- Guides one side of a drip drawer that is pulled right out by hand each day. It must hold the drawer level while it is partly drawn.
- Datum: the supporting rail's face, y = 0, toward the drawer positive; drawer's underside z = 0; x along the slide.
- Rail: 3 mm sheet with 5.5 mm holes at x = −260, 0 and 260, z = 1. Screws come from the rail's far side.
- Drawer: sheet-steel pan, 645 mm long and 40 mm deep. Its side stands at y = 28. About 6 kg empty.
- Rollers turn above z = 88. Along x there is room from −300 to 315.
- Wet with food drips, wiped with detergent, never greased.
- Both sides of the drawer need one: 400 a year.

A drawer that tips when half out spills, so a ledge alone won't do. The section is a channel. A ledge carries 17 mm of the pan's bottom, a web guides its side, and a 10 × 8 mm lip reaches 9 mm over its rim. Play is 1 mm at the side and above.

Acetal slides on steel without grease and takes up little water. One constant section makes the whole shape, so the piece is sawn from extruded profile at 592 mm and needs only three threads. They are M5, 15 mm deep, in the thick part behind the ledge, and keep screw heads out of the drawer's way.

The threads lie symmetrically about the middle. Turned end for end, the same piece fits the opposite rail.

The model, in FreeCAD:

```python
"""Runner."""

import FreeCAD as App
import Part
from FreeCAD import Vector

PITCH = {3: 0.5, 4: 0.7, 5: 0.8, 6: 1, 8: 1.25}  # ISO metric coarse
RAIL_Y = 283
DRAWER_Y = 255
DRAWER_Z = (353, 393)
DRAWER_PLAY = 1
RUNNER_X, RUNNER_Y, RUNNER_Z, RUNNER_SCREW_X = (-322, 270), 238, (341, 367), (-286, -26, 234)
RUNNER_WEB, RUNNER_LIP = 10, (10, 8)


def blind(places, d, depth):
    """Tapped blind holes toward -y: the thread to depth, and the tap drill's hole with its point beyond."""
    core, run_out = d - PITCH[d], 3 * PITCH[d]
    down = Vector(0, -1, 0)
    tools = []
    for place in places:
        thread = Part.makeCylinder(d / 2, depth + 1, place - down, down)
        drill = Part.makeCylinder(core / 2, run_out, place + down * depth, down)
        point = Part.makeCone(core / 2, 0, 0.3 * core, place + down * (depth + run_out), down)
        tools.append(thread.multiFuse([drill, point]).removeSplitter())
    return tools


RUNNER_SCREWS = [(x, sum(RUNNER_Z) / 2) for x in RUNNER_SCREW_X]
RUNNER_FACE, RUNNER_ROOF = DRAWER_Y + DRAWER_PLAY - RAIL_Y, DRAWER_Z[1] + DRAWER_PLAY
RUNNER_SECTION = [
    (0, RUNNER_Z[0]), (0, RUNNER_Z[1]), (RUNNER_FACE + RUNNER_WEB, RUNNER_Z[1]), (RUNNER_FACE + RUNNER_WEB, RUNNER_ROOF + RUNNER_LIP[1]),
    (RUNNER_FACE - RUNNER_LIP[0], RUNNER_ROOF + RUNNER_LIP[1]), (RUNNER_FACE - RUNNER_LIP[0], RUNNER_ROOF), (RUNNER_FACE, RUNNER_ROOF),
    (RUNNER_FACE, DRAWER_Z[0]), (RUNNER_Y - RAIL_Y, DRAWER_Z[0]), (RUNNER_Y - RAIL_Y, RUNNER_Z[0])]
RUNNER_L, RUNNER_MID, RUNNER_TAP = RUNNER_X[1] - RUNNER_X[0], sum(RUNNER_X) / 2, 15
RUNNER_THREADS = [Vector(x - RUNNER_MID, 0, z) for x, z in RUNNER_SCREWS]


def make_runner():
    """A channel that the drawer slides in. The rail's face is y = 0, but the drawer lies toward -y, and its underside is at z = 353."""
    points = [Vector(-RUNNER_L / 2, y, z) for y, z in RUNNER_SECTION]
    section = Part.Face(Part.makePolygon(points + points[:1]))
    runner = section.extrude(Vector(RUNNER_L, 0, 0))
    return runner.cut(blind(RUNNER_THREADS, 5, RUNNER_TAP))


result = make_runner()
Part.show(result)
```
